A garden pressure washer of up to 15 kg rolls on two plastic wheels. This part is the wheel's running surface.

- Rim: polypropylene, 38 mm wide. It is 194 mm in diameter at the edge next to the frame and tapers evenly to 192.6 mm at the outer edge.
- The axle's centre stands 101.5 mm above level ground, which sets the rolling radius.
- The machine's nearest face is 30 mm inboard of the wheel's middle.
- Load: up to 150 N when one wheel takes the whole machine at a kerb.
- Ground: lawn, gravel and wet paving. It must not mark a garage floor, turn on the rim or come off sideways.
- Sun, water and detergent.
- 200,000 a year.

The tyre must grip wet ground and stay on a smooth, slightly tapered rim. I mould it from soft TPE straight onto the PP wheel, which lies in the mould as an insert. A grade that bonds to PP needs no bead, glue or stretching on.

The crown reaches the required 101.5 mm radius, which leaves about 4.9 mm of rubber on the rim. Both shoulders fall away to 99.5 mm, so the tyre runs on its middle and turns easily on paving.

For grip there is a groove round the middle, 1.5 mm deep and 4 mm wide at the surface, and 28 shallow cross notches about 23 mm apart. The notches are widest at the middle and run out at the edges. At least 2.5 mm of rubber remains under them. These shapes are small undercuts, but TPE is soft enough to spring out of the mould.

CAD program (CadQuery, mm):

```python
"""Tyre."""

import cadquery as cq

WHEEL_R = 101.5
WHEEL_W = 40
TYRE_T = 4.5
TREAD_BLOCKS = 28


def turned(*profile):
    """A solid of revolution about z, from (radius, z) corners."""
    return cq.Workplane("XZ").polyline(profile).close().revolve(360, (0, 0, 0), (0, 1, 0))


def polyhedron(*faces):
    """A solid bounded by flat faces, each given by its corners."""
    shell = cq.Shell.makeShell(
        [cq.Face.makeFromWires(cq.Wire.makePolygon([cq.Vector(*p) for p in face], close=True)) for face in faces]
    )
    return cq.Solid.makeSolid(shell)


r, half = WHEEL_R - TYRE_T, WHEEL_W / 2

root = (WHEEL_R - 2, 0, 0)
left, right = (WHEEL_R + 0.4, -4, 0), (WHEEL_R + 0.4, 4, 0)
low_in, high_in = (WHEEL_R - 1.8, 0, -half), (WHEEL_R - 1.8, 0, half)
low_out, high_out = (WHEEL_R + 0.4, 0, -half), (WHEEL_R + 0.4, 0, half)
notch = polyhedron(
    (left, low_out, right, high_out),
    (root, left, low_in),
    (root, low_in, right),
    (root, right, high_in),
    (root, high_in, left),
    (low_in, left, low_out),
    (low_in, low_out, right),
    (high_in, right, high_out),
    (high_in, high_out, left),
)
notches = cq.Workplane("XY").polarArray(0, 0, 360, TREAD_BLOCKS).eachpoint(lambda loc: notch.moved(loc))

tyre = turned(
    (r, -half),
    (WHEEL_R - 2, -half),
    (WHEEL_R - 0.8, 3 - half),
    (WHEEL_R, -2),
    (WHEEL_R - 1.5, -0.6),
    (WHEEL_R - 1.5, 0.6),
    (WHEEL_R, 2),
    (WHEEL_R - 0.8, half - 5),
    (WHEEL_R - 2, half - 2),
    (r - 0.7, half - 2),
).cut(notches)

result = tyre
```
